Inside a drone's folding arm, a cable about 9 mm thick (four wires in a braided sleeve) passes from the open hinge into a tube that leads to the electronics, and spray must not follow it. The seal sits in a 40 mm bore, between the end of that tube (39.9 mm outside, 36 mm inside) and a shoulder 8 mm further on with an opening of about 37 mm; the cable crosses 8 mm to one side of the bore's centre. The cable is already in place when the seal goes on, and it must not slide when the arm folds. Yearly need: 12,000.

The bore and the two end faces already enclose the seal, so it needs no fastener, only squeeze. I mould it in TPE as a cup 8 mm long and 41.2 mm across at its open end, 1.2 mm over the bore. The far end tapers to 39.2 mm so that it starts in easily.

The cup's wall is about 3 mm thick and rests on the end of the tube. Its 3 mm floor lies against the shoulder and closes the opening. The hollow keeps the rim soft enough to push in by hand; a solid plug with the same oversize would be much stiffer.

The 9 mm hole sits 8 mm off centre, where the cable runs. A knife cut from the hole to the rim lets the seal slip over the cable sideways. Once it is in the bore, the squeeze shuts the cut and grips the cable. It can't close the gaps between the wires, and spray would creep through them under the braid. So silicone sealant must be worked through the braid and between the wires where the seal will sit, just before it goes on, and must cure before the arm is first folded.

CAD program (OpenSCAD, mm):

```openscad
// Stub seal. A cup that shuts the stub against spray and grips the arm's lead. A knife slit lets it over the lead, and the hinge's bore squeezes that shut.

$fn = 96;
eps = 0.01;

DRAFT = 1;
TUBE_D = 40;
STUB_SEAL_L = 8;
STUB_SEAL_Y = 8;


// A solid of revolution about z, from [radius, z].
module turned(points) {
    rotate_extrude() polygon(points);
}

module rod(d, z0, z1, x = 0, y = 0) {
    translate([x, y, z0]) cylinder(h = z1 - z0, d = d);
}

// A boss or core pin that stands on z0 and narrows to d at z1.
module peg(d, z0, z1, draft = DRAFT) {
    translate([0, 0, z0])
        cylinder(h = z1 - z0, r1 = d / 2 + (z1 - z0) * tan(draft), r2 = d / 2);
}

module stub_seal_skin() {
    r = TUBE_D / 2;
    turned([[0, 0], [r + 0.6, 0], [r + 0.5, STUB_SEAL_L - 2], [r - 0.4, STUB_SEAL_L], [0, STUB_SEAL_L]]);
}


difference() {
    stub_seal_skin();
    peg(35, -eps, STUB_SEAL_L - 3);
    rod(9, STUB_SEAL_L - 3 - eps, STUB_SEAL_L + eps, 0, STUB_SEAL_Y);
}
```
